- Sits on a servo motor's shaft and drives the first gear stage of a robot's forearm roll.
- Datum: the shaft's shoulder. The shaft is 19 mm thick, ends at 29 mm and has a 6 mm key.
- The mating wheel has 68 teeth, module 1, 20°, and runs at 51 mm centres. Its teeth lie from 27 to 39 mm.
- The housing round the pinion is a 42 mm bore.
- Torque: 2.4 N m steady, about 5.7 N m at peak, both ways, at up to 3,400 rpm in grease.
- The shop hardens gears but can't grind their teeth.
- 400 a year.

Module 1 at 51 mm centres with a 68-tooth wheel leaves 34 teeth for the pinion, 36 mm over the tips. The awkward part is the position: the wheel runs mostly beyond the shaft's end. So the pinion is 40 mm long, with a plain hub on the shaft and teeth from 26 to 40 mm, 1 mm past the wheel on either side.

The hub is 31 mm across, just under the 31.5 mm tooth root, so the hob can run out over it. At the keyway's corners 3.1 mm of steel remain to the root. The peak tooth force is only 5.7 / 0.017 = 335 N, so wear matters more than strength. Hence 16MnCr5, carburised.

Hardening moves the teeth, and nobody can grind them afterwards. I thin each by 0.08 mm so that the pair still turns freely, and grind only the bore. An M4 set screw, a quarter turn from the key, keeps the pinion on the shoulder.

The model, in build123d:

```python
"""J4 pinion."""

import math
from typing import NamedTuple
from build123d import *

UP = (0, 0, 1)
FORE = (1, 0, 0)
FAR = (0, 1, 0)
STOCK = 3  # on machined faces of castings
LEAD = 0.5  # lead-in chamfer
PITCH = {3: 0.5, 4: 0.7, 5: 0.8, 6: 1, 8: 1.25, 10: 1.5, 12: 1.75, 16: 2}
KEY = {14: (5, 2.3), 17: (5, 2.3), 19: (6, 2.8), 22: (6, 2.8)}  # DIN 6885: width, and depth in the hub
BACKLASH = 0.08  # off each gear's teeth, in modules; it leaves room for what the quench moves
CORD_GROOVE = (2.8, 1.5)
CORD_LEAD_IN = (3, 15)  # ISO 3601-2: length and angle of the cone that leads an O-ring into its bore


class Servo(NamedTuple):
    flange: float
    corner: float  # across the flange's corners
    plate: float  # thickness of the flange
    body: float
    length: float
    pilot: float
    spigot: float
    pcd: float
    screw: int
    shaft: int
    reach: float  # of the shaft, from the flange
    sockets: tuple  # power and encoder: out from the axis, and back from the flange


SERVO_750W = Servo(80, 104, 8, 72, 112, 70, 3, 90, 6, 19, 35, ((40, 78), (40, 101)))
SHAFT_COLLAR = 3
J4_MODULE, J4_TEETH, J4_FACE, J4_GEAR_Z = 1, (34, 68), 12, -118
J4_MOTOR_Z = -151


def polar(radius, angle, about=(0, 0)):
    return about[0] + radius * math.cos(math.radians(angle)), about[1] + radius * math.sin(math.radians(angle))


def plane(at, out, across=None):
    """A work plane at a point, looking out."""
    return Plane(origin=at, z_dir=out, x_dir=across or (FAR if abs(Vector(out).X) > 0.99 else FORE))


def place(at, out=UP, across=None):
    return plane(at, out, across).location


class Flat(NamedTuple):
    """A milled face or pocket floor. size: a diameter, or width, height and corner radius; over: the metal above it."""
    name: str
    at: tuple
    out: tuple
    size: object
    over: float = STOCK + 1
    cored: float = 0  # diameter that is open already
    free: bool = False  # nothing stands beside it
    across: tuple = None


class Bore(NamedTuple):
    """A round seat, sunk from its mouth. fit: H7, with a lead-in."""
    name: str
    at: tuple
    out: tuple
    d: float
    depth: float
    cored: float = 0
    fit: bool = False


class Groove(NamedTuple):
    """An O-ring's groove in a face; d is its middle."""
    name: str
    at: tuple
    out: tuple
    d: float


class Flare(NamedTuple):
    """An O-ring's lead-in at the far end of a bore, cut through that bore. at: where the cone begins; depth: to where it is clear of the casting."""
    name: str
    at: tuple
    out: tuple
    d: float
    depth: float = 1.5 * CORD_LEAD_IN[0]


class Holes(NamedTuple):
    """Drilled, tapped ("tap") or reamed ("ream") holes. sink: a counterbore's diameter and depth."""
    name: str
    spots: list
    out: tuple
    d: float
    depth: float
    kind: str = "drill"
    through: bool = False
    sink: tuple = None
    fine: float = 0

    @property
    def pitch(self):
        return self.fine or PITCH[self.d]

    @property
    def drill(self):
        """Diameter and depth of the drilled hole."""
        if self.kind == "tap":
            return round(self.d - self.pitch + 0.01, 1), self.depth + (0 if self.through else 2 * self.pitch)
        if self.kind == "ream":
            return round(self.d - (0.2 if self.d <= 13 else 0.5), 1), self.depth + (0 if self.through else 1)
        return self.d, self.depth

    def shifted(self, by):
        return [tuple(Vector(p) + Vector(self.out) * by) for p in self.spots]

    def seats(self, lift=0, frame=Location()):
        """Where the screws of these holes bear."""
        return [frame * place(p, self.out) for p in self.shifted(lift)]


def turned(profile, at=Plane.XY, corner=0):
    """A body of revolution about the plane's z, through (radius, height) points; corner rounds them."""
    with BuildPart() as spun:
        with BuildSketch(Plane.XZ) as half:
            with BuildLine():
                Polyline(*profile, close=True)
            make_face()
            if corner:
                fillet([v for v in half.vertices() if v.X > corner], corner)
        revolve(axis=Axis.Z)
    return spun.part.moved(at.location)


def tube(bore, outside, low, high, at=Plane.XY):
    return turned([(bore / 2, low), (outside / 2, low), (outside / 2, high), (bore / 2, high)], at)


def broken(profile, size=LEAD):
    """A turned profile with its square outer corners chamfered."""
    points = []
    for a, b, c in zip(profile[-1:] + profile, profile, profile[1:] + profile[:1]):
        back, on = ((Vector(p) - Vector(b)).normalized() for p in (a, c))
        points += [tuple(Vector(b) + way * size)[:2] for way in (back, on)] if b[0] and back.cross(on).Z < -0.99 else [b]
    return points


def stepped(start, outside, inside=None, edge=LEAD):
    """A turned profile that begins at a height; each step is a diameter and the height at which it ends."""
    def wall(steps):
        return [(d / 2, z) for (d, high), low in zip(steps, [start] + [z for _, z in steps]) for z in (low, high)]

    profile = wall(outside) + wall(inside or [(0, outside[-1][1])])[::-1]
    return broken(profile, edge) if edge else profile


def keyway(shaft, low, high, less=0):
    with BuildPart() as slot:
        with Locations((0, 0, low)):
            Box(shaft / 2 + KEY[shaft][1] - less, KEY[shaft][0], high - low, align=(Align.MIN, Align.CENTER, Align.MIN))
    return slot.part


def removed(cut):
    """The metal that a feature takes away."""
    if isinstance(cut, Flat):
        with BuildPart() as metal:
            with BuildSketch(plane(cut.at, cut.out, cut.across)):
                RectangleRounded(*cut.size) if isinstance(cut.size, tuple) else Circle(cut.size / 2)
            extrude(amount=cut.over)
        return [metal.part]
    if isinstance(cut, Groove):
        return [tube(cut.d - CORD_GROOVE[0], cut.d + CORD_GROOVE[0], -CORD_GROOVE[1], 0, plane(cut.at, cut.out))]
    if isinstance(cut, Flare):
        return [boss(cut.at, cut.out, cut.d, cut.depth, CORD_LEAD_IN[1])]
    if isinstance(cut, Bore):
        r = cut.d / 2
        mouth = [(r + LEAD, 0), (r, -LEAD)] if cut.fit else [(r, 0)]
        return [turned([(0, 0), *mouth, (r, -cut.depth), (0, -cut.depth)], plane(cut.at, cut.out))]
    steps = [cut.sink] * bool(cut.sink) + [(cut.d, cut.depth)] + [cut.drill] * (cut.drill[1] > cut.depth)
    tops = [0] + [depth for _, depth in steps]
    hole = turned([(0, 0), *[(d / 2, -z) for (d, depth), top in zip(steps, tops) for z in (top, depth)], (0, -tops[-1])])
    return [hole.moved(place(p, cut.out)) for p in cut.spots]


def machine(cuts):
    """Cuts the listed features into the part that is being built."""
    for cut in cuts:
        add(removed(cut), mode=Mode.SUBTRACT)


def boss(at, out, d, height, draft=2):
    """A round boss whose top lies at the point, widening to its root."""
    return turned([(0, 0), (d / 2, 0), (d / 2 + height * math.tan(math.radians(draft)), -height), (0, -height)], plane(at, out))


class Gear(NamedTuple):
    module: float
    count: int
    face: tuple  # where the teeth begin and end
    bore: float
    hub: float = 0

    @property
    def blank(self):
        rim = [(self.module * (self.count + 2), self.face[1])]
        return stepped(0, [(self.hub, self.face[0])] * bool(self.hub) + rim, [(self.bore, self.face[1])])


def shaft_seat(motor):
    """From a motor's flange to the shoulder of its shaft."""
    return motor.spigot + SHAFT_COLLAR


J4_PINION_L = J4_GEAR_Z + J4_FACE + 1 - J4_MOTOR_Z - shaft_seat(SERVO_750W)
J4_PINION = Gear(J4_MODULE, J4_TEETH[0], (J4_PINION_L - J4_FACE - 2, J4_PINION_L), SERVO_750W.shaft, 31)
PINION_SET_TAP = Holes("set screw", [(0, J4_PINION.hub / 2, 8)], FAR, 4, (J4_PINION.hub - J4_PINION.bore) / 2 + 1, "tap", True)


def tooth_gaps(gear):
    """What the hob takes from the blank: involute flanks, 20 degrees."""
    pitch, angle = gear.module * gear.count / 2, math.radians(20)
    base, root, tip = pitch * math.cos(angle), pitch - 1.25 * gear.module, pitch + 1.1 * gear.module

    def flank(r, hand):
        roll = math.acos(min(base / r, 1))
        return polar(r, hand * math.degrees((math.pi / 2 + BACKLASH) / gear.count + math.tan(roll) - roll - math.tan(angle) + angle))

    with BuildSketch() as gap:
        with BuildLine():
            for hand in (1, -1):
                ThreePointArc(*[flank(r, hand) for r in (root, pitch, tip)])
            for r in (root, tip):
                Line(flank(r, 1), flank(r, -1))
        make_face()
    with BuildPart() as gaps:
        with BuildSketch(Plane.XY.offset(gear.face[0])):
            with PolarLocations(0, gear.count, 180 / gear.count):
                add(gap.sketch)
        extrude(amount=gear.face[1] - gear.face[0])
    return gaps.part


with BuildPart() as pinion:
    add(turned(J4_PINION.blank))
    add([tooth_gaps(J4_PINION), keyway(J4_PINION.bore, 0, J4_PINION_L)], mode=Mode.SUBTRACT)
    machine([PINION_SET_TAP])

result = pinion.part
```
